Inside the lipped channel beam of an outdoor circuit breaker, loads from the legs and the drive arrive at 10 mm plates, 250 mm long at the legs, set between the beam's lips, and this part must carry them on to the side walls. The walls' inner faces are 392 mm apart; taking the plate's top as zero, the 4 mm lips' upper faces lie at -6 mm, pipe brackets on the rear wall leave 130 mm free above, and at two of the four places a copper earthing angle, 80 mm wide, comes up through a hole in the plate to a height of 60 mm and is held against the part by two M12 bolts, 40 mm apart and 40 mm up. At one of the other two places a round 200 mm opening in the front wall, in line with the part, begins 33 mm up. The worst load is 6.1 kN·m across the beam, from leg bolts 130 mm either side of the middle. The beam is hot-dip galvanised and stands in the rain; 1200 pieces a year.

Without this rib the lips would have to carry the leg's moment: 6.1/0.34 = 18 kN at 26 mm from the wall, on 250 mm of 4 mm sheet, is about 700 MPa. So a plate stands on edge from wall to wall, laser-cut from 8 mm S355 and welded in.

It passes 6.1/0.392 = 15.6 kN to each wall. At the bolts, 66 mm from the wall, that bends a section of 8 × 80 mm with 1030 N·m / 8530 mm³ = 121 MPa. The height of 80 mm also backs the earthing angle from the plate to its top edge.

The lower corners are cut off by 12 mm. This widens the 6 mm gap over the lips toward the wall, so zinc and rainwater can run along the beam. All four ribs have the two 13.5 mm earthing holes, though only two use them: one piece then fits everywhere. At the opening in the front wall, though, only 33 - 12 = 21 mm of the rib's end can be welded to the wall, not 68 mm. A fillet shorter than 30 mm may not be counted as carrying load, so as drawn this end misses its need. The opening must get a flat lower edge, 20 mm higher, which its round cover still hides. That leaves 53 - 12 = 41 mm to weld, of which 35 mm count after taking off a 3 mm throat at each end. Even a leg's 15.6 kN would then load the two fillets with 15 600/(2 × 35 × 3) = 74 MPa, and about 200 MPa is allowed on S235.

The part in FreeCAD (millimetres):

```python
"""Beam rib. Stands on a plate from wall to wall, and leads its load past the lips.

Drawn lying flat: y is the height above the plate's top, and z runs through the thickness.
"""

import FreeCAD as App
import Part
from FreeCAD import Vector


def grid(xs, ys):
    return [(x, y) for x in xs for y in ys]


RIB_SNIPE = 12
EARTH_PITCH = 40
BOND_BOLT_RISE = 50
BOND_BOLT_YS = (-EARTH_PITCH / 2, EARTH_PITCH / 2)
BEAM_DEPTH = 400
BEAM_T = 4
BEAM_W = BEAM_DEPTH / 2
CROSS_T = 10
BEAM_RIB_HEIGHT = 80
BEAM_RIB_T = 8
CLEARANCE = {4: 4.5, 5: 5.5, 6: 6.6, 8: 9, 10: 11, 12: 13.5, 16: 17.5}  # ISO 273, medium


def outline(*corners):
    """A closed face through corners (x, y)."""
    points = [Vector(x, y, 0) for x, y in corners]
    return Part.Face(Part.makePolygon(points + points[:1]))


half, top = BEAM_W - BEAM_T, BEAM_RIB_HEIGHT
rib = outline((RIB_SNIPE - half, 0), (half - RIB_SNIPE, 0), (half, RIB_SNIPE), (half, top), (-half, top), (-half, RIB_SNIPE)).extrude(Vector(0, 0, BEAM_RIB_T))
for x, y in grid(BOND_BOLT_YS, (BOND_BOLT_RISE - CROSS_T,)):
    rib = rib.cut(Part.makeCylinder(CLEARANCE[12] / 2, BEAM_RIB_T, Vector(x, y, 0)))

result = rib
Part.show(result)
```
